- Inside a robot's forearm, seven lines end their free twisting length at a bought two-piece clamp. This part fills the clamp and grips them.
- Clamp: bore Ø40, 30 long, split along its axis. Its halves stay 1 mm apart when its two screws are tight.
- Lines: two power cables of Ø10, two encoder cables of Ø7, one signal cable of Ø9 and two air lines of Ø8.
- Behind the clamp the bundle is free for 1.12 m and twists by up to 360° either way. Ahead of it, the lines must not move.
- The air lines must stay open.
- Cables arrive with plugs on, and are laid in from the side.
- Some grease and dust; 300 needed a year.

Twist has to stop here without a hard edge on any cable, so the clamp's force goes through rubber. NBR withstands the grease, and a press mould makes the whole pattern in one shot.

Outside it is Ø39 for a Ø40 bore. With the lines in, it swells to Ø40.1, so that tightening the halves squeezes it onto the lines. More would be too much: rubber hardly compresses, so what cannot creep out at the ends pinches the air lines. The insert has 867 mm² of rubber in section, and the closed bore leaves 858 mm² round the lines. Even if the two air lines had to give way for all of these 9 mm², each would lose under 5 mm² of its bore, which is 20 to 28 mm² in the usual 8 mm tube. At Ø42 there would be 200 mm² (23%) too much, and at Ø40 still 71 mm² (8%), enough to close both. Blow through both air lines of the first one with the clamp tight, and twist the bundle by 360° either way: no line may slip. It is 30 long, the clamp's full width, which spreads the grip.

Six lines lie on a Ø24 circle at 60° steps, with one air line in the middle. This keeps the bundle round, so it twists evenly. The rubber between neighbouring holes is never under 3.3 mm, and 2.9 or more remains outside them.

Every hole is 0.8 smaller than its line: enough to hold a cable, and by itself a small squeeze on an 8 mm air line, to which the clamp adds its own. The rims are chamfered by 0.8. A knife cut from each hole to the rim lets the cables in sideways.

The part in CadQuery (millimetres):

```python
"""Clamp insert."""

import math
import cadquery as cq

LEAD = 0.8  # lead-in chamfer


def polar(r, angle):
    return r * math.cos(math.radians(angle)), r * math.sin(math.radians(angle))


J4_LANES = (*((*polar(12, a), d) for a, d in ((30, 10), (90, 7), (210, 10), (270, 7), (150, 9))), (0, 0, 8), (*polar(12, 330), 8))
GROMMET_PRESS = 0.8
BLOCK_CLAMP = (71, 30, 29)
CLAMP_INSERT_D = 39  # the lines swell it to just over the clamp's bore of 40

outer = CLAMP_INSERT_D
lanes = J4_LANES
length = BLOCK_CLAMP[1]

# Each hole is slit to the rim with a knife, to take a cable with its plug on
plug = cq.Workplane("XY").circle(outer / 2).extrude(length).edges("%CIRCLE").chamfer(LEAD)
for x, y, d in lanes:
    plug = plug.cut(cq.Workplane("XY").moveTo(x, y).circle((d - GROMMET_PRESS) / 2).extrude(length))

result = plug
```
